- Needed: 10,000 a year, for the forearm of a desktop robot arm.
- It joins a servo's bracket to the next link, whose mounting face stands square to the bracket's floor.
- Datum: the centre of the floor's bolt circle, on the floor's outer face. Four M3 screws on 14 mm.
- The bracket ends 19.75 mm from the datum, toward the next link.
- Next link: four M3 screws on a 14 mm circle, centred 14.7 mm from the floor's outer face, on the servo's side. The link's face may lie 24 to 30 mm from the datum; nearer keeps the arm light.
- Screw heads are 5.6 mm across and 2.4 mm high.
- Load: up to 1.1 N m, tending to open or close the right angle.
- Dry rooms.

Two bolt circles on square faces call for one bend. I stamp the piece from 2 mm 5052-H32 with a 2 mm inside radius, as a strap 25 mm wide with round ends about each circle.

The short leg's outer face stands 25.5 mm from the first circle. Behind it come 2 mm of sheet and a 2.4 mm screw head, which leaves 1.35 mm to the end of the servo's bracket. The long leg lies on the outside of the floor. The second centre is therefore 16.7 mm from the outside corner: 14.7 mm plus the sheet.

The load bends the strap across its thin direction. At the screw hole nearest the bend, 21.8 mm of width is left: 1100/(21.8 × 2²/6) = 76 MPa. Each circle also has an 8 mm hole at its centre, in line with two screw holes, and there only 25 − 8 − 2 × 3.2 = 10.6 mm is left. That is the weakest place: 1100/(10.6 × 2²/6) = 156 MPa, if the nearest screw has taken none of the load. The sheet bears about 160 at the least, so it holds, but with little to spare.

The model, in FreeCAD:

```python
"""L bracket. The outside corner along y, the long leg along x, the short one along z. The datum, on the floor's outer face, is at (25.5, 0, 2)."""

import FreeCAD as App
import Part
from FreeCAD import Vector
import math

SHEET = 2
BEND_R = 2  # inside radius, the least that the alloy bears
SCREW_HOLE = 3.2
PATTERN_D = 14  # the servo horn pattern: four M3 on this circle round a centre hole
PATTERN_BORE = 8
STRAP_W = 25
SHAFT_Z = 14.7  # from the floor's outer face to the centre of the next link's circle
L_LONG = 25.5  # this and the next: from the outside corner to the long and the short leg's pattern
L_SHORT = SHEET + SHAFT_Z


def horn_pattern(x):
    """Cutters through a sheet on XY, round (x, 0): a centre hole and four screw holes."""
    holes = [Part.makeCylinder(PATTERN_BORE / 2, SHEET, Vector(x, 0, 0))]
    for k in range(4):
        a = math.radians(90 * k)
        place = Vector(x + PATTERN_D / 2 * math.cos(a), PATTERN_D / 2 * math.sin(a), 0)
        holes.append(Part.makeCylinder(SCREW_HOLE / 2, SHEET, place))
    return holes


def leg(length):
    """A flat leg along x, from the end of the bend to the round end about its pattern."""
    start = BEND_R + SHEET
    w = STRAP_W / 2
    a, b = Vector(start, -w, 0), Vector(length, -w, 0)
    c, d = Vector(length, w, 0), Vector(start, w, 0)
    outline = Part.Wire([
        Part.LineSegment(a, b).toShape(),
        Part.Arc(b, Vector(length + w, 0, 0), c).toShape(),
        Part.LineSegment(c, d).toShape(),
        Part.LineSegment(d, a).toShape(),
    ])
    return Part.Face(outline).extrude(Vector(0, 0, SHEET)).cut(horn_pattern(length))


def bend(t=SHEET, r=BEND_R):
    """The quarter turn of the sheet between the two legs."""
    x = r + t
    w = STRAP_W / 2
    section = Part.Face(Part.makePolygon([
        Vector(x, -w, 0), Vector(x, w, 0), Vector(x, w, t), Vector(x, -w, t), Vector(x, -w, 0),
    ]))
    return section.revolve(Vector(x, 0, x), Vector(0, 1, 0), 90)


long_leg = leg(L_LONG)
# half a turn about the diagonal swaps x and z
short_leg = leg(L_SHORT).rotated(Vector(0, 0, 0), Vector(1, 0, 1), 180)
bracket = bend().multiFuse([long_leg, short_leg]).removeSplitter()

result = bracket
Part.show(result)
```
